The rim of a hand-held control box is made of two equal halves, so 240 of this part are needed a year. Back plate and front panel are both 296 x 170 mm with the corners cut off by 42 mm, and stand 40 mm apart; the halves meet on the short centreline and are welded to the back. Inside, pillars 7 mm across flats stand with their centres 11 mm in from the outline. At the middle of each short side a 20 mm tube is welded on outside. It carries a grip that can be loaded with 300 N, 124 mm away from the wall. The tube's far end is closed, and the whole is powder coated and baked.

The grip's load decides the sheet: 300 N x 124 mm is 37 N m, which the 20 mm tube brings into the wall as a couple of about 1.9 kN. I take 4 mm S355, which also welds well to tube and back. It leaves about 3 mm to the pillars.

Each half is one strip, 40 mm wide, laser cut and bent four times by 45 degrees. That gives two seams in the middle of the long sides, away from the grips, in place of one at every corner. The inside radius is 6 mm, so the outer corners have a radius of 10.

A 5 mm hole goes through the wall where the tube sits. The tube is closed at its far end, and without the hole its air would be shut in during baking. The hole opens into the box, so it doesn't show.

The model, in build123d:

```python
"""Box wall. Half of the control box's rim."""

from math import radians, sin, tan
from build123d import *

BOX_W = 296
BOX_H = 170
BOX_DEEP = 48
BOX_CUT = 42
BOX_PLATE_T = 4
BOX_BEND = 6
BOX_WALL_H = BOX_DEEP - 2 * BOX_PLATE_T
PX = (1, 0, 0)
PY = (0, 1, 0)
PZ = (0, 0, 1)


def rounded_corner(before, corner, after, radius):
    """Start, middle and end of the arc that rounds a corner."""
    a, b = (before - corner).normalized(), (after - corner).normalized()
    half = radians(a.get_angle(b)) / 2
    reach = radius / tan(half)
    return corner + a * reach, corner + (a + b).normalized() * (radius / sin(half) - radius), corner + b * reach


def outline(corners, plane=Plane.XY):
    """A sketch through corners (x, y) or (x, y, radius)."""
    points = [Vector(*c[:2]) for c in corners]
    turns = [rounded_corner(points[k - 1], p, points[(k + 1) % len(points)], c[2]) if len(c) > 2 and c[2] else (p, p, p)
             for k, (p, c) in enumerate(zip(points, corners))]
    with BuildSketch(plane) as sketch:
        with BuildLine():
            for k, (start, middle, end) in enumerate(turns):
                if (start - turns[k - 1][2]).length > 1e-6:
                    Line(turns[k - 1][2], start)
                if (end - start).length > 1e-6:
                    ThreePointArc(start, middle, end)
        make_face()
    return sketch.sketch


def strip_side(line, offset, thickness, bend):
    """The corners of one face of a bent strip, offset to the left of its middle line."""
    points, corners = [Vector(*p) for p in line], []
    for k, p in enumerate(points):
        a = (p - points[k - 1] if k else points[1] - p).normalized()
        b = (points[k + 1] - p).normalized() if k < len(points) - 1 else a
        q = p + Vector(-a.Y - b.Y, a.X + b.X) * (offset / (1 + a.dot(b)))
        turn = a.cross(b).Z
        corners.append((q.X, q.Y, 0 if abs(turn) < 1e-9 else bend if turn * offset > 0 else bend + thickness))
    return corners


def bent_section(line, thickness, bend, plane=Plane.XY):
    """The section of a sheet that is bent along a middle line, with that inside radius."""
    return outline(strip_side(line, -thickness / 2, thickness, bend) + strip_side(line, thickness / 2, thickness, bend)[::-1], plane)


def at(point, up=PZ, x=None):
    """The place of a piece whose Z axis points along up."""
    return Location(Plane(origin=point, z_dir=up, x_dir=x or (PY if abs(Vector(up).X) > 0.5 else PX)))


BOX_HALF = [(0, -BOX_H / 2), (BOX_W / 2 - BOX_CUT, -BOX_H / 2), (BOX_W / 2, BOX_CUT - BOX_H / 2), (BOX_W / 2, BOX_H / 2 - BOX_CUT), (BOX_W / 2 - BOX_CUT, BOX_H / 2), (0, BOX_H / 2)]
BOX_WALL_LINE = [c[:2] for c in strip_side(BOX_HALF, BOX_PLATE_T / 2, BOX_PLATE_T, BOX_BEND)]
STUB_VENT_D = 5

with BuildPart() as wall:
    extrude(bent_section(BOX_WALL_LINE, BOX_PLATE_T, BOX_BEND), BOX_WALL_H, dir=PZ)
    with Locations(at((BOX_W / 2, 0, BOX_WALL_H / 2), PX)):
        Hole(STUB_VENT_D / 2, BOX_PLATE_T)  # vents the stub

result = wall.part
```
